Design the cover that closes a servo's gear train and supports the outer ends of its shafts; 100,000 a year, splash-proof. Datum: middle of the outer face, z inward.

- Case lip: 38.2 × 18.2 mm, R0.9, top at z = 10, foot at 11.5. A 0.8 mm cord round its foot needs a squeeze of about 20%.
- Output, x = -10: bearing 6 × 10 × 2.5, inner side at z = 4.3, 119 N. The 6 mm shaft passes out through a 0.8 mm O-ring.
- Centre pin, x = 0.75: bush 4.5 × 3.6 mm, thrust face at z = 4.65, 290 N.
- Second pin, x = 10: 2 mm, ends at z = 1.8. Its gear runs against z = 4.3.
- Wheels to clear: 16.6 mm across at x = -10, z = 7.3 to 11.2; 14.8 mm at x = 0.75, z = 4.7 to 6.9.
- Case screws, 2 mm: x = ±17.4, y = ±7.4, entering to z = 3.9.
- Bracket screws, 2.2 × 8, 55 N each: (7.5, ±7.3) and (17.5, ±3.8).

All seats face one way, so a straight-pull moulding in PA6-GF30 forms them together and fixes the gear centres. Draft is 0.75 degrees.

The highest load is the bush's: 290 N / (4.45 × 3.25 mm) = 20 MPa on the nylon. Its boss is 7.5 mm across. Ribs 1 mm thick at the foot tie it to the walls, and one of 3 mm ties it to the bearing's boss.

The floor is 1.5 mm thick in the middle and 3 mm at the ends. Two of the corner screw bosses would come close to the output wheel, so each has a flat set 0.3 mm from the tips.

The skirt has 0.1 mm of room per side on the lip, and ten crush ribs with 0.04 mm of interference centre it. Its edge stops 0.45 mm above the case's shoulder. A bevel inside wedges the cord into a 0.63 mm space, a squeeze of 21%.

Bracket pilots are blind, 1.8 × 6.5 mm, so they cannot leak.

CAD program (FreeCAD, mm):

```python
"""Gear cover. Origin: middle of the outer face. Its inside is toward +z."""

import math

import FreeCAD as App
import Part
from FreeCAD import Vector


class Gear:
    """Involute spur teeth."""

    def __init__(self, module, teeth, shift=0, addendum=1):
        self.module = module
        self.teeth = teeth
        self.shift = shift
        self.addendum = addendum

    @property
    def pitch_r(self):
        return self.module * self.teeth / 2

    @property
    def tip_r(self):
        return self.pitch_r + self.module * (self.addendum + self.shift)


LENGTH, WIDTH, CORNER_R = 40, 20, 1.8
GEAR_COVER_H = 11.5
LIP_H, LIP_IN = 1.5, 0.9
SCREW_X = 17.4
SCREW_Y = 7.4
ROOM_L = 37.1
ROOM_W = 17.1
LEAD_IN = 0.2
DRAFT = 0.75
PLATEAU_X, RAMP, LEDGE_H, COVER_EDGE_R = 15, 0.7, 1, 0.4
INSIDE_R = 0.4
SKIRT_PLAY, SKIRT_LAND, SEAM_GAP = 0.2, 0.2, 0.45
CRUSH_W, CRUSH, CRUSH_PITCH_X, CRUSH_PITCH_Y = 1.5, 0.04, 14, 10  # ribs in the skirt centre it on the lip
GLAND_H = 0.8
CASE_SCREW_D = 2
PILOT_D = 1.7
CORNER_BOSS_R = 2
BRACKET_PILOT, BRACKET_DEPTH, BRACKET_BOSS_R = 1.8, 6.5, 2.2
BRACKET_X = 7.5
BRACKET_Y = 7.3
LEDGE_BRACKET_X = 17.5
LEDGE_BRACKET_Y = 3.8
THIRD_PINION, OUTPUT_WHEEL = Gear(0.5, 11, 0.4), Gear(0.5, 32, -0.4)
MOTOR_X, CENTRES = 10, 9.25
CENTRE_X = MOTOR_X - CENTRES
OUTPUT_X = CENTRE_X - THIRD_PINION.pitch_r - OUTPUT_WHEEL.pitch_r
OUTPUT_W = 3.8
FIRST_PINION_L = 4
THIRD_PINION_L = 6.3
PIN_D = 2
SECOND_PIN_L = 11
END_PLAY = 0.1
PIN_FLOAT = 0.3
BUSH_D = 4.5
BUSH_PRESS = 0.05
BUSH_PROUD = 0.35
COVER_BUSH_L = 3.6
OUTER_BEARING = (6, 10, 2.5)
COVER_SEAT_D = OUTER_BEARING[1] - 0.02
SHOULDER_L = 3.05
HUB_L = 2.3
OUTPUT_FLOAT = 0.2
SEAL_GROOVE_D = 7.25
SEAL_GROOVE_H = 1
SHAFT_HOLE_D = 6.3
BRIDGE_H = 5
BRIDGE_SEAT = 2.3
BOSS_SHOULDER_H = 1.85
RIB_T = 1
COVER_WALL, COVER_END_FLOOR, BEARING_BOSS_D, PIN_BOSS_D, BUSH_BOSS_D = 1.5, 4, 12.6, 4.6, 7.5
OUTPUT_TIP_GAP = 0.3  # to the cover's corner bosses
FACE_Z = 8
DECK_Z = 23.5
FIRST_Z = DECK_Z - BUSH_PROUD - END_PLAY / 2
THIRD_Z = FIRST_Z - FIRST_PINION_L - END_PLAY
COVER_BUSH_Z = THIRD_Z - THIRD_PINION_L - END_PLAY / 2
PIN_BOSS_Z = COVER_BUSH_Z - BUSH_PROUD
SECOND_PIN_Z = DECK_Z - BRIDGE_H + BRIDGE_SEAT
OUTPUT_Z = DECK_Z - BOSS_SHOULDER_H - OUTPUT_FLOAT
BEARING_Z = OUTPUT_Z - HUB_L - OUTPUT_W - SHOULDER_L
CORNERS = [(sx * SCREW_X, sy * SCREW_Y) for sx in (-1, 1) for sy in (-1, 1)]
UP = Vector(0, 0, 1)
DOWN = Vector(0, 0, -1)


def outline(length, width, radius, z):
    """A centred rectangle at height z. Its corners are sharp if the radius is 0."""
    x, y = length / 2 - radius, width / 2 - radius
    centres = [Vector(x, y, z), Vector(-x, y, z), Vector(-x, -y, z), Vector(x, -y, z)]
    if radius == 0:
        return Part.makePolygon(centres + centres[:1])
    arcs = [Part.makeCircle(radius, c, UP, 90 * i, 90 * i + 90) for i, c in enumerate(centres)]
    edges = []
    for i, arc in enumerate(arcs):
        following = arcs[(i + 1) % 4]
        edges += [arc, Part.makeLine(arc.Vertexes[-1].Point, following.Vertexes[0].Point)]
    return Part.Wire(edges)


def drafted_block(length, width, radius, z, height, taper=DRAFT):
    """A centred block from z, up or down, that narrows by the taper."""
    inset = abs(height) * math.tan(math.radians(taper))
    end_radius = radius - inset if radius else 0
    start = outline(length, width, radius, z)
    end = outline(length - 2 * inset, width - 2 * inset, end_radius, z + height)
    return Part.makeLoft([start, end], True, True)


def drafted_boss(x, y, radius, z, top):
    height = top - z
    return Part.makeCone(radius, radius - height * math.tan(math.radians(DRAFT)), height, Vector(x, y, z))


def countersunk_hole(x, y, z, radius, sink_radius, depth):
    """A hole down from z, with an 82 degree countersink."""
    sink_h = (sink_radius - radius) / math.tan(math.radians(41))
    return [
        Part.makeCylinder(radius, depth, Vector(x, y, z), DOWN),
        Part.makeCone(sink_radius, radius, sink_h, Vector(x, y, z), DOWN),
    ]


def lip_outline(z, less=0):
    return outline(LENGTH - 2 * LIP_IN - less, WIDTH - 2 * LIP_IN - less, CORNER_R - LIP_IN - less / 2, z)


def cover_blank(height, plateau_x, ledge_h):
    """A drafted block with two end ledges and a skirt. Origin: middle of the outer face."""
    edge, shelf = height - SEAM_GAP, height - LIP_H
    rib_x, rib_y = (size / 2 - LIP_IN - CRUSH + SKIRT_PLAY / 2 for size in (LENGTH, WIDTH))
    blank = drafted_block(LENGTH, WIDTH, CORNER_R, edge, -edge)
    points = [(plateau_x, 0), (LENGTH, 0), (LENGTH, ledge_h), (plateau_x + RAMP, ledge_h), (plateau_x, 0)]
    profile = Part.makePolygon([Vector(x, -WIDTH, z) for x, z in points])
    ledge = Part.Face(profile).extrude(Vector(0, 2 * WIDTH, 0))
    blank = blank.cut(ledge).cut(ledge.mirror(Vector(0, 0, 0), Vector(1, 0, 0))).removeSplitter()
    blank = blank.makeFillet(COVER_EDGE_R, [e for e in blank.Edges if e.CenterOfMass.z < ledge_h + 0.01])

    # the shelf seats hard on the lip, which sets the gasket's squeeze
    skirt = Part.Face(lip_outline(edge, -SKIRT_PLAY)).extrude(Vector(0, 0, shelf - edge))
    blank = blank.cut(skirt)
    # its bevel wedges the gasket against lip and shoulder
    bevel_w, bevel_h = LIP_IN - SKIRT_PLAY / 2 - SKIRT_LAND, GLAND_H - SEAM_GAP
    bevel = Part.makeLoft(
        [lip_outline(edge - bevel_h, -SKIRT_PLAY), lip_outline(edge, -SKIRT_PLAY - 2 * bevel_w)], True, True
    )
    blank = blank.cut(bevel)

    # crush ribs
    crush_h = LIP_H - GLAND_H - 0.05
    ribs = []
    for side in (-1, 1):
        for x in (-CRUSH_PITCH_X, 0, CRUSH_PITCH_X):
            corner = Vector(x - CRUSH_W / 2, side * rib_y - SKIRT_PLAY / 2, shelf)
            ribs.append(Part.makeBox(CRUSH_W, SKIRT_PLAY, crush_h, corner))
        for y in (-CRUSH_PITCH_Y / 2, CRUSH_PITCH_Y / 2):
            corner = Vector(side * rib_x - SKIRT_PLAY / 2, y - CRUSH_W / 2, shelf)
            ribs.append(Part.makeBox(SKIRT_PLAY, CRUSH_W, crush_h, corner))
    return blank.fuse(ribs).removeSplitter()


shelf, bearing_top, pin_top = GEAR_COVER_H - LIP_H, BEARING_Z - FACE_Z, PIN_BOSS_Z - FACE_Z
on_plateau = [(BRACKET_X, side * BRACKET_Y) for side in (-1, 1)]
on_ledge = [(LEDGE_BRACKET_X, side * LEDGE_BRACKET_Y) for side in (-1, 1)]
cover = cover_blank(GEAR_COVER_H, PLATEAU_X, LEDGE_H)

room_h = COVER_END_FLOOR - shelf
room = drafted_block(ROOM_L, ROOM_W, 0, shelf, room_h)
# corner bosses for the case screws
boss_size = 2 * (ROOM_L / 2 - SCREW_X + CORNER_BOSS_R)
corner_boss = drafted_block(boss_size, boss_size, CORNER_BOSS_R, shelf, room_h, -DRAFT)
for sx in (-1, 1):
    for sy in (-1, 1):
        room = room.cut(corner_boss.translated(Vector(sx * ROOM_L / 2, sy * ROOM_W / 2, 0)))
# a flat on two of them clears the output wheel
reach = OUTPUT_WHEEL.tip_r + OUTPUT_TIP_GAP
flat = drafted_block(reach, 1.5 * CORNER_BOSS_R, 0, shelf, room_h).translated(Vector(reach / 2, 0, 0))
for angle in (135, 225):
    room = room.fuse(flat.rotated(Vector(0, 0, 0), UP, angle).translated(Vector(OUTPUT_X, 0, 0)))
cover = cover.cut(room.removeSplitter())

pocket = drafted_block(2 * (PLATEAU_X - 0.5), ROOM_W - 0.4, 1, COVER_END_FLOOR, COVER_WALL - COVER_END_FLOOR)
pocket = pocket.makeFillet(INSIDE_R, [e for e in pocket.Edges if e.CenterOfMass.z < COVER_WALL + 0.01])
cover = cover.cut(pocket).removeSplitter()

added = [drafted_boss(OUTPUT_X, 0, BEARING_BOSS_D / 2, COVER_WALL, bearing_top)]
# ribs tie the pin bosses to the walls and to the bearing's boss
rib_h = COVER_END_FLOOR - COVER_WALL - 0.3
tie_l = BUSH_BOSS_D - RIB_T
added.append(drafted_block(2 * PLATEAU_X, RIB_T, 0, COVER_WALL, rib_h))
for x in (CENTRE_X, MOTOR_X):
    added.append(drafted_block(RIB_T, ROOM_W, 0, COVER_WALL, rib_h).translated(Vector(x, 0, 0)))
added.append(drafted_block(tie_l, 3 * RIB_T, 0, COVER_WALL, rib_h).translated(Vector(CENTRE_X - tie_l / 2, 0, 0)))
for x, d in ((CENTRE_X, BUSH_BOSS_D), (MOTOR_X, PIN_BOSS_D)):
    added.append(drafted_boss(x, 0, d / 2, COVER_WALL, pin_top))

holes = []
for places, face, floor in ((on_plateau, 0, COVER_WALL), (on_ledge, LEDGE_H, COVER_END_FLOOR)):  # for the fixed bracket
    for x, y in places:
        added.append(drafted_boss(x, y, BRACKET_BOSS_R, floor, face + BRACKET_DEPTH + 1))
        holes.append(Part.makeCylinder(BRACKET_PILOT / 2, BRACKET_DEPTH, Vector(x, y, face)))
        holes.append(Part.makeCone(BRACKET_PILOT / 2 + LEAD_IN, BRACKET_PILOT / 2, LEAD_IN, Vector(x, y, face)))

# seat for bearing MR106, groove for the O-ring
output = Vector(OUTPUT_X, 0, bearing_top)
holes.append(Part.makeCylinder(COVER_SEAT_D / 2, OUTER_BEARING[2], output, DOWN))
holes.append(Part.makeCylinder(SEAL_GROOVE_D / 2, OUTER_BEARING[2] + SEAL_GROOVE_H, output, DOWN))
holes += countersunk_hole(
    OUTPUT_X, 0, bearing_top, SHAFT_HOLE_D / 2, OUTER_BEARING[1] / 2 + LEAD_IN, bearing_top + 1
)
holes += countersunk_hole(
    CENTRE_X, 0, pin_top, (BUSH_D - BUSH_PRESS) / 2, BUSH_D / 2 + LEAD_IN, COVER_BUSH_L - BUSH_PROUD
)
holes += countersunk_hole(
    MOTOR_X, 0, pin_top, PIN_D / 2, PIN_D / 2 + LEAD_IN, PIN_BOSS_Z - SECOND_PIN_Z + SECOND_PIN_L + PIN_FLOAT
)
for x, y in CORNERS:
    holes += countersunk_hole(x, y, shelf, PILOT_D / 2, CASE_SCREW_D / 2 + 0.05, shelf - LEDGE_H - COVER_WALL)

for shape in added:
    cover = cover.fuse(shape).removeSplitter()
for hole in holes:
    cover = cover.cut(hole)

result = cover.removeSplitter()
Part.show(result)
```
